This part hangs the starboard thruster under a survey boat's stern and guards it against walls and stones. Forty a year, always in salt water.

Datum: the thruster's axis at the front lip of its duct. The duct is 97 across and 50 long. Its fixing pad faces outboard, 52 from the axis and 25 aft of the lip, with four M3 threads in a diamond 19 across. The transom carries two M8 studs directly above the axis, 81 and 161 up. Its face is 51.6 aft of the lip at the lower stud and leans aft by 3.5° going up. The hull's underside is 59 above the axis at the lip, and the ground is 71 below it.

Thrust is 50 N ahead or astern. In a hard grounding this part should bend before the hull breaks. A 7 mm motor cable must be held along the top, inboard of the studs. The thruster's screws have to be reached from the outboard side.

One strip of 5 mm 5052, laser cut and bent, is both strut and guard. The strut is 30 wide and lies flat on the transom. At 50 N the worst section is the lower stud's hole: 50 × 81 = 4,050 N mm on 21 × 5² / 6 = 87 mm³, which is 46 MPa. It yields near 200 N, so it gives way in a grounding as asked.

The guard is half an octagon, 48 long, made by four 45° bends. Its top, side and bottom flats lie 52 from the axis, flush with the pad and at least 3.5 mm clear of the duct elsewhere. It passes under the duct to 14 mm beyond the centreline and ends 14 mm above the ground.

Four 3.4 mm holes let the thruster be unscrewed from outboard while the bracket stays. Two 5.5 mm holes in the top take ties for the cable. Powder coating covers the holes too, which parts the alloy from stainless screws.

The part in build123d (millimetres):

```python
"""Starboard thruster bracket. A strut up the transom and a half-octagon guard round the duct's outboard side.

Drawn where it sits on the boat: x aft, y to starboard, z up from the ground. The brief's datum, the thruster's axis at the duct's front lip, is at (432, 262, 71)."""

import math
from build123d import *

JOINT_Z = 322  # height at which the transom's face stands at TRANSOM_X
HULL_Y = 262  # centre of each hull
TRANSOM_X, TRANSOM_RAKE = 494, 3.5


def tan(degrees):
    return math.tan(math.radians(degrees))


def sin(degrees):
    return math.sin(math.radians(degrees))


def cos(degrees):
    return math.cos(math.radians(degrees))


def transom(y, z):
    return TRANSOM_X - (JOINT_Z - z) * tan(TRANSOM_RAKE), y, z


def twin(place):
    """The same place on the port side."""
    plane = Plane(place)
    flip = lambda v: (v.X, -v.Y, v.Z)
    return Plane(flip(plane.origin), x_dir=flip(plane.x_dir), z_dir=flip(plane.z_dir)).location


def pair(place):
    return [twin(place), place]


def at(places, spots, z=0.0):
    return [place * Pos(*spot, z) for place in places for spot in spots]


def circle(radius, count, start=0.0):
    return [(radius * cos(start + 360 * k / count), radius * sin(start + 360 * k / count)) for k in range(count)]


def grid(xs, ys):
    return [(x, y) for x in xs for y in ys]


BRACKET = 4
GUARD = 5
THIN = 2  # like BRACKET, a sheet thickness of other parts
BEND_R = {THIN: 3, BRACKET: 4, GUARD: 7.5}  # inner radii
CLEAR = {3: 3.4, 4: 4.5, 5: 5.5, 6: 6.6, 8: 9}
THRUSTER_X, THRUSTER_Z = 432, 71
PAD_R = 52
PAD_Z = 25
PAD_DIAMOND = 9.5
DUCTS = pair(Plane((THRUSTER_X, HULL_Y, THRUSTER_Z), x_dir=(0, 1, 0), z_dir=(1, 0, 0)).location)
PAD_HOLES = [Pos(PAD_R, 0, PAD_Z) * Rot(0, 90, 0) * Pos(*spot) for spot in circle(PAD_DIAMOND, 4)]
GUARD_LONG, GUARD_SIDE, GUARD_TOE, STRUT_WIDE, STRUT_TOP, STRUT_BOLT_Z = 48, 56, 14, 30, 256, (152, 232)
STRUT_BOLTS = [p for z in STRUT_BOLT_Z for p in pair(Plane(transom(HULL_Y, z), x_dir=(0, 1, 0), z_dir=(cos(TRANSOM_RAKE), 0, -sin(TRANSOM_RAKE))).location)]
TIE_X = (8, 19)
TIE_HOLE = 5.5
TIE_IN = 8


def pegs(d, z0, z1, places, mode=Mode.ADD):
    """Cylinders along the z of each place."""
    add([Solid.make_cylinder(d / 2, z1 - z0, Plane(place).offset(z0)) for place in places], mode=mode)


def flange(panel, a, b, angle, thick):
    """Bends off the edge a-b of a sheet panel, whose metal lies to the right; gives the plane of the next panel, y leading away from the bend."""
    a, b = (panel.from_local_coords(p) for p in (a, b))
    edge, half = Plane((a + b) / 2, x_dir=b - a, z_dir=panel.z_dir), (b - a).length / 2
    hub = thick + BEND_R[thick] if angle > 0 else -BEND_R[thick]
    section = Face(Wire.make_polygon([edge.from_local_coords((x, 0, z)) for x, z in ((-half, 0), (half, 0), (half, thick), (-half, thick))]))
    add(Solid.revolve(section, abs(angle), Axis(edge.from_local_coords((0, 0, hub)), edge.x_dir * math.copysign(1, angle))))
    return Plane(edge.location * Pos(0, 0, hub) * Rot(angle, 0, 0) * Pos(0, 0, -hub))


def panel(plane, corners, thick, tip=0.0):
    """A flat of a bent piece; tip rounds the two corners furthest from its bend."""
    with BuildSketch(plane) as flat:
        Polygon(*corners, align=None)
        if tip:
            fillet(flat.vertices().sort_by(Axis.Y)[-2:], tip)
    extrude(flat.sketch, thick, dir=plane.z_dir)


def tab(wide, long):
    return [(-wide / 2, 0), (wide / 2, 0), (wide / 2, long), (-wide / 2, long)]


GUARD_TOP = Plane((THRUSTER_X, HULL_Y, THRUSTER_Z + PAD_R))

back, lean = BEND_R[GUARD] * tan(22.5), 90 - TRANSOM_RAKE
corner, slope = GUARD_SIDE / 2 - back, (PAD_R - GUARD_SIDE / 2) / cos(45) - 2 * back
heel = transom(0, THRUSTER_Z + PAD_R + GUARD)[0] - THRUSTER_X - BEND_R[GUARD] * tan(lean / 2)
with BuildPart() as bracket:
    panel(GUARD_TOP, [(0, -STRUT_WIDE / 2), (heel, -STRUT_WIDE / 2), (heel, STRUT_WIDE / 2), (heel - 2, STRUT_WIDE / 2), (heel - 2, STRUT_WIDE / 2 + 4),
                      (GUARD_LONG, STRUT_WIDE / 2 + 4), (GUARD_LONG, corner), (0, corner)], GUARD)
    strut = flange(GUARD_TOP, (heel, STRUT_WIDE / 2), (heel, -STRUT_WIDE / 2), lean, GUARD)
    panel(strut, tab(STRUT_WIDE, STRUT_TOP - strut.origin.Z), GUARD, STRUT_WIDE / 2 - 1)
    guard = flange(GUARD_TOP, (0, corner), (GUARD_LONG, corner), -45, GUARD)
    for long in (slope, 2 * corner, slope):
        panel(guard, tab(GUARD_LONG, long), GUARD)
        guard = flange(guard, (-GUARD_LONG / 2, long), (GUARD_LONG / 2, long), -45, GUARD)
    panel(guard, tab(GUARD_LONG, corner + GUARD_TOE), GUARD, 8)
    pegs(CLEAR[8], -1, GUARD + 1, STRUT_BOLTS[1::2], Mode.SUBTRACT)
    pegs(TIE_HOLE, -1, GUARD + 1, at([GUARD_TOP.location], grid(TIE_X, [TIE_IN - STRUT_WIDE / 2])), Mode.SUBTRACT)
    pegs(CLEAR[3], -1, GUARD + 1, [DUCTS[1] * hole for hole in PAD_HOLES], Mode.SUBTRACT)

result = bracket.part
```
